This piece joins the steering head of a roadster bicycle to its bottom bracket. Distances run along its axis from the bracket's centre.

- Bracket socket: 28.97 mm bore, mouth at 52 mm, floor at 24 mm.
- Head lug socket: the same bore, in line, mouth at 574.5 mm. The piece must stop at 602.5 mm, short of the head tube.
- Both joints are permanent.
- Worst load, with the rider standing on the forward pedal: 950 N of tension, and up to 100 N·m of bending if the top tube takes none.
- Used outdoors.
- 100,000 a year, at low cost.

The sockets set the outside and the length, which leaves the wall and the steel to choose. Standard 28.575 mm tube leaves 0.2 mm all round, which brass fills in brazing. At 578.5 mm long it enters each socket by 28 mm, about one diameter.

I take a 1.2 mm wall in S355. The section modulus is 678 mm³ and the area 103 mm², so the worst load gives 100,000 / 678 + 950 / 103 = 157 MPa, under half of the 355 MPa yield. That leaves a margin for braking and potholes, which the load case doesn't cover.

The ends are sawn square. The sockets hide them and carry the joint, so shaping them to the neighbouring tubes would add cost and no strength. There are no holes or bends, and sawing is the only shaping operation.

CAD program (OpenSCAD, mm):

```openscad
// Down tube, along Z from its lower end, which sits 24 mm from the bracket's centre.

$fn = 96;

function ray(length, angle) = length * [cos(angle), sin(angle)];

// A side-view place, seen from a point with X at that angle above the rearward level.
function seen_from(point, angle, place) =
    [(place - point) * ray(1, angle), (place - point) * ray(1, angle + 90)];

WALL = 1.2;
WHEEL_R = 355;
WHEELBASE = 1185;
DROP = 55;
FORK_OFFSET = 70;
HEAD_ANGLE = 67.5;
DOWN_ANGLE = 134.5;
CHAIN_PITCH = 12.7;
LINKS = 114;
BIG_TEETH = 48;
SMALL_TEETH = 18;
FREE_LINKS = LINKS - (BIG_TEETH + SMALL_TEETH) / 2;
CENTRES = CHAIN_PITCH / 4
    * (FREE_LINKS + sqrt(pow(FREE_LINKS, 2) - 2 * pow((BIG_TEETH - SMALL_TEETH) / PI, 2)));
DRIVE_ANGLE = asin(DROP / CENTRES);
BRACKET_AT = [0, WHEEL_R - DROP];
REAR_AT = BRACKET_AT + ray(CENTRES, DRIVE_ANGLE);
FRONT_AT = REAR_AT - [WHEELBASE, 0];
HEAD_AT = FRONT_AT + ray(FORK_OFFSET, HEAD_ANGLE - 90);
LOW_JOINT = seen_from(BRACKET_AT, DOWN_ANGLE, HEAD_AT)[1] / sin(DOWN_ANGLE - HEAD_ANGLE);
LOW_LUG = HEAD_AT + ray(LOW_JOINT, HEAD_ANGLE);
INSET = 24;
DOWN_TUBE_D = 28.575;
DOWN_TUBE_LENGTH = seen_from(BRACKET_AT, DOWN_ANGLE, LOW_LUG)[0] - 2 * INSET;

module tube(d, wall, length) {
    linear_extrude(height = length)
        difference() {
            circle(d = d);
            circle(d = d - 2 * wall);
        }
}

tube(DOWN_TUBE_D, WALL, DOWN_TUBE_LENGTH);
```
